Opposite a small press ram, something must back the valve body while a plug goes in. It stands on the front end of a sliding deck.

Interfaces, from the ram's axis and the deck's top:
- The axis is 31 mm above the deck.
- A steel peg touches the body. Its 16 mm flange is 3 mm thick and must seat square on this piece; its shank, 10.9 mm by 8 long, goes into it. An M6 screw from the front draws the peg tight.
- The body's front face lies 19 mm behind the deck's front edge.
- The deck takes two M6 screws from below, 8 mm to each side of the axis and 10 mm behind that edge.
- A guide pin stands on the deck, 27 mm clear to the left of the axis. To the right, the deck ends 15 mm from the axis.

Thrust toward the front is 2435 N, at most 3409 N, on every part made. 10 a year.

Between the deck's edge and the peg's flange there are 19 - 3 = 16 mm, and the anvil uses them all. Its screws then sit 10 mm from the edge about which it tips, and carry 3.8 kN each.

The foot is 44 mm wide and 14 high, inside the 27 mm to the guide pin. On the right its last 22 - 15 = 7 mm hang over the deck's edge, but both screws are within it. Above it a neck of 23 mm rises to a round head about the ram's axis, with 5 mm fillets at its root. Just above the foot's threads, 2435 N with a lever of 15.5 mm gives about 35 MPa.

A counterbore of 11 mm, 8.5 deep, takes the peg's shank, so the flange seats on the face and not on the bottom. The working face is induction-hardened to 52 HRC and ground, which gives the peg a square seat. That asks for C45 steel. The rest is milled and blackened.

The part in CadQuery (millimetres):

```python
"""Anvil. Drawn lying: y up, its working face on z = 0."""

import math
import cadquery as cq

SIDES = (-1, 1)
M6 = (6, 1)
TAP_DRILL = {3: 2.5, 4: 3.3, 5: 4.2, 6: 5, 8: 6.8, 16: 14, 9.728: 8.8}
CLEAR = {3: 3.4, 4: 4.5, 5: 5.5, 6: 6.6, 8: 9, 10: 11}
COUNTERBORE = {3: 6.5, 4: 8, 5: 9.5, 6: 11, 8: 14}
PART_FOOT = 44
PART_PLUG = (17, -13)
PRESS_T = 12
CAR_H = 16
CARRIAGE_T = 16
CARRIAGE_TOP = PRESS_T + CAR_H + CARRIAGE_T
SHUTTLE_Z = CARRIAGE_TOP + PART_FOOT
PLUG_Z = SHUTTLE_Z + PART_PLUG[1]
PLUG_SCREW = 8
ANVIL = (44, 16, 14)
ANVIL_R = 11.5
ANVIL_FILLET = 5
PEG_SHANK = (10.9, 8)
PLUG_SCREW_IN = 6


def point_of(d):
    """Length of a 118 degree drill point."""
    return d / 2 / math.tan(math.radians(59))


def tap(at, thread, depth):
    """Blind tapped hole along y, drilled three pitches deeper than the thread."""
    d, core, drilled = thread[0], TAP_DRILL[thread[0]], depth + 3 * thread[1]
    return (
        cq.Workplane("XY", origin=at)
        .polyline([(0, 0), (d / 2, 0), (d / 2, depth), (core / 2, depth), (core / 2, drilled), (0, drilled + point_of(core))])
        .close()
        .revolve(360, (0, 0, 0), (0, 1, 0))
    )


grinding_stock = 0

width, t, foot = ANVIL
axis = PLUG_Z - CARRIAGE_TOP

anvil = (
    cq.Workplane("XY")
    .workplane(offset=-grinding_stock)
    .moveTo(-width / 2, 0)
    .lineTo(width / 2, 0)
    .lineTo(width / 2, foot)
    .lineTo(ANVIL_R, foot)
    .lineTo(ANVIL_R, axis)
    .threePointArc((0, axis + ANVIL_R), (-ANVIL_R, axis))
    .lineTo(-ANVIL_R, foot)
    .lineTo(-width / 2, foot)
    .close()
    .extrude(t + grinding_stock)
)
anvil = (
    anvil.edges("|Z")
    .edges(cq.selectors.BoxSelector((-width / 3, foot - 1, -t), (width / 3, foot + 1, 2 * t)))
    .fillet(ANVIL_FILLET)
)
anvil = anvil.edges("|Z").edges("<X or >X").edges(">Y").fillet(3)

anvil = (
    anvil.faces("<Z")
    .workplane(origin=(0, axis, -grinding_stock))
    .cboreHole(CLEAR[6], COUNTERBORE[6], PEG_SHANK[1] + 0.5 + grinding_stock)
)
for s in SIDES:
    anvil = anvil.cut(tap((s * PLUG_SCREW, 0, PLUG_SCREW_IN), M6, 12.5))

result = anvil
```
